A pipetting tool draws up to 1,000 µL of air with this piston, which hangs from a nut that moves 21 mm down and 2 mm up from home. At home, with z up, the nut offers a hole 8 mm in diameter from z 22 to 28, and an M5 spindle, which turns but stays at its height, reaches down through the nut to z 6; below, the piston passes an O-ring centred at z -22.5, 1.5 mm thick, into a cylinder bore of 8.2 mm with its floor at z -52. The ring drags with up to 5 N, the whole tool is steam-sterilised at 121 °C, and the yearly need is 500.

The nut's hole and the cylinder set the diameter at 8 mm, or 50 mm² of area, so 1,000 µL takes about 20 of the 21 mm. What remains open is the length, the inside and the ends.

The piston is turned from stainless steel, which bears the steam. It is 8.03 mm along its whole working length: 0.03 mm of interference presses it into the nut, and the same diameter runs in the seal. At 57 mm long it ends at z -29. Raised by 2 mm it still fills the O-ring with its full diameter, and at the bottom of the stroke it stays 2 mm off the cylinder's floor.

The spindle has to dip into it, so a 5.5 mm bore goes down to z 3. That leaves 1 mm below the spindle when the piston is fully up, and a wall of 1.27 mm. The lower end tapers by 0.5 mm over 1.5 mm, so that it enters the O-ring without cutting it.

The part in CadQuery (millimetres):

```python
"""Piston."""

import cadquery as cq

PISTON_D = 8
PISTON_LONG = 57
WING_Z = (22, 34)
SPINDLE_Z = (6, 35.5)


def make_piston():
    top, r = WING_Z[0] + 6, PISTON_D / 2 + 0.015
    return (
        cq.Workplane("XZ")
        .polyline([
            (0, top - PISTON_LONG),
            (r - 0.5, top - PISTON_LONG),
            (r, top - PISTON_LONG + 1.5),
            (r, top - 0.6),
            (r - 0.3, top),
            (0, top),
        ])
        .close()
        .revolve(360, (0, 0, 0), (0, 1, 0))
        .faces(">Z")
        .workplane(origin=(0, 0, top))
        .hole(5.5, top - SPINDLE_Z[0] + 3)
    )


result = make_piston()
```
